Between the side of a robotic mower's upper cover and its right wheel there is a gap over the wheel's front and top, and this piece closes it against thrown grass and water. Taking the middle of the axle as datum, the cover's side is 105 mm to the right, and the wheel's lugs turn at 100 mm radius from 143 mm outwards; the piece is held on a flat of the lid 100 mm up and 81 mm to the right, by two pegs of 4 mm (4 forward, 9 back) and two 3.5 mm screws (17 forward, 22 back), under cover bosses that end 2.5 mm above the flat. Lifting the mower presses about 50 N through the front boss, the piece lives in sun and rain, and 30,000 are needed a year.

It is seen and weathered, so it is moulded in ASA. A 3 mm skin curves over the wheel and ends 149 mm from the middle, just past the tread's inner side. Its underside stays about 12 mm clear of the lugs, which leaves room for clinging grass.

An inner wall begins 0.6 mm beside the cover. From it a flat shelf, 2.5 mm thick and 53 mm long, reaches inwards under the cover's bosses. Two of the screws that hold the cover clamp the shelf as well, and the 50 N only squeezes it. The peg holes are 4.3 mm wide and locate the piece before the screws go in.

The skin never curls back under itself, so it draws straight off the core. The gate sits on the shelf, where the cover hides it.

The model, in FreeCAD:

```python
"""Right arch. The origin lies on the lawn, 100 mm under the middle of the axle; x runs to the mower's left, y to its rear and z up."""

import math
import FreeCAD as App
import Part
from FreeCAD import Vector

WALL = 3
TRIM = 2.5
PIN_DRAFT = 0.6
SHUT_OFF = 4
COVE = 1.5
CLEAR_D = 4
ARCH_X = (105.6, 149)
ARCH_RAILS = (((-105, 145), (-98, 161), (-84, 178), (-63, 194), (-38, 207), (-6, 219), (22, 224), (48, 226)),
              ((-108, 145), (-99, 161), (-84, 179), (-62, 197), (-37, 209), (-7, 219), (22, 223), (48, 223)))
ARCH_TAIL = ((100, 43, 0), (149, 17, 16))
ARCH_SCREWS = ((81, -17), (81, 22))
ARCH_PEGS, PEG_D = ((81, -4), (81, 9)), 4
SHOULDER_Z = 200


def tan(degrees):
    return math.tan(math.radians(degrees))


def outline(corners, grow=0.0, z=0.0):
    """A wire through convex corners (x, y, radius), counter-clockwise, grown all round by grow."""
    points, stations = [Vector(c[0], c[1], z) for c in corners], []
    for k, p in enumerate(points):
        a, b = (p - points[k - 1]).normalize(), (points[(k + 1) % len(points)] - p).normalize()
        turn = math.atan2(a.cross(b).z, a.dot(b))
        out = (a + b).cross(Vector(0, 0, 1)).normalize()
        p = p + out * (grow / math.cos(turn / 2))
        r = corners[k][2] + grow if len(corners[k]) > 2 else 0
        leg, sag = r * math.tan(turn / 2), r / math.cos(turn / 2) - r
        stations.append((p - a * leg, p - out * sag, p + b * leg, r))
    edges = []
    for k, (first, middle, last, r) in enumerate(stations):
        edges.append(Part.makeLine(stations[k - 1][2], first))
        if r:
            edges.append(Part.Arc(first, middle, last).toShape())
    return Part.Wire(edges)


def under(edge):
    """All that lies under a line of the side view."""
    profile = [(edge[0][0], -50), *edge, (edge[-1][0], -50), (edge[0][0], -50)]
    return Part.Face(Part.makePolygon([Vector(-250, y, z) for y, z in profile])).extrude(Vector(500, 0, 0))


def bores(places, d, z0, z1):
    return [Part.makeCylinder(d / 2, z1 - z0, Vector(x, y, z0)) for x, y in places]


def spline(points):
    """A curve through the points, with evenly spaced parameters."""
    curve = Part.BSplineCurve()
    curve.interpolate(Points=points, Parameters=[float(k) for k in range(len(points))])
    return curve


def arch_body(inset=0.0):
    """The room under a wheel arch's upper face."""
    wires = []
    for x, lean, rail in zip((ARCH_X[0] + inset, ARCH_X[1] + 2 + inset), (tan(PIN_DRAFT + 0.1), 0), ARCH_RAILS):
        curve = spline([Vector(x, y, z) for y, z in [(rail[0][0] - 4, rail[0][1] - 20), *rail]])
        length, points = curve.length(), []
        for k in range(11):
            p, along = curve.getD1(curve.parameterAtDistance(length * k / 10, curve.FirstParameter))
            points.append(p + along.normalize().cross(Vector(1, 0, 0)) * inset)
        foot = [Vector(x, p.y, 100 - inset) for p in (points[-1], points[0])]
        points, foot = ([p + Vector((p.z - rail[0][1]) * lean, 0, 0) for p in row] for row in (points, foot))
        corners = [points[-1], *foot, points[0]]
        wires.append(Part.Wire([spline(points).toShape(), *(Part.makeLine(a, b) for a, b in zip(corners, corners[1:]))]))
    return Part.makeLoft(wires, True, True)


def arch_trims():
    """What is cut away below the arch, and its plan; the tail's edge leans."""
    foot, crest, wires = ARCH_RAILS[0][0][1], ARCH_RAILS[1][-1][1], []
    below = under([(-130, foot), (-99, foot), *((y + 6, z - 6) for y, z in ARCH_RAILS[0][1:4]), (-28, SHOULDER_Z), (70, SHOULDER_Z)])
    for z in (100, 260):
        out, back = (crest - z) * tan(PIN_DRAFT), (crest - z) * tan(SHUT_OFF)
        (x0, y0, _), (x1, y1, r) = ARCH_TAIL
        wires.append(outline([(60, -130), (x1 + out, -130), (x1 + out, y1 + back - out * (y0 - y1) / (x1 - x0), r), (x0, y0 + back), (60, y0 + back)], -0.3, z))
    return below, Part.makeLoft(wires, True, True)


def inside_edges(shape):
    """The long corner between wall and skin, and the three edges at the root of the shelf."""
    found = []
    for edge in shape.Edges:
        box, centre = edge.BoundBox, edge.CenterOfMass
        corner = edge.Length > 100 and ARCH_X[0] + WALL - 0.5 < centre.x < ARCH_X[0] + WALL + 1.5
        root = (box.XMin > ARCH_X[0] and centre.z > SHOULDER_Z + 1
                and box.ZMin > SHOULDER_Z - 0.1 and box.ZMax < SHOULDER_Z + TRIM + 0.1)
        if corner or root:
            found.append(edge)
    return found


def make_left_arch():
    below, plan = arch_trims()
    (x, y0), (_, y1) = ARCH_SCREWS
    arch = arch_body().cut(arch_body(WALL)).cut(below).common(plan)
    # the shelf that is clamped between the lid and the cover
    shelf = outline([(x - 6, y0 - 7, 4), (ARCH_X[0] + 2, y0 - 7), (ARCH_X[0] + 2, y1 + 7), (x - 6, y1 + 7, 4)], z=SHOULDER_Z)
    arch = arch.fuse(Part.Face(shelf).extrude(Vector(0, 0, TRIM))).removeSplitter()
    arch = arch.makeFillet(COVE, inside_edges(arch))
    return arch.cut(bores(ARCH_SCREWS, CLEAR_D, SHOULDER_Z - 1, SHOULDER_Z + TRIM + 1) + bores(ARCH_PEGS, PEG_D + 0.3, SHOULDER_Z - 1, SHOULDER_Z + TRIM + 1))


result = make_left_arch().mirror(Vector(0, 0, 0), Vector(1, 0, 0))
Part.show(result)
```
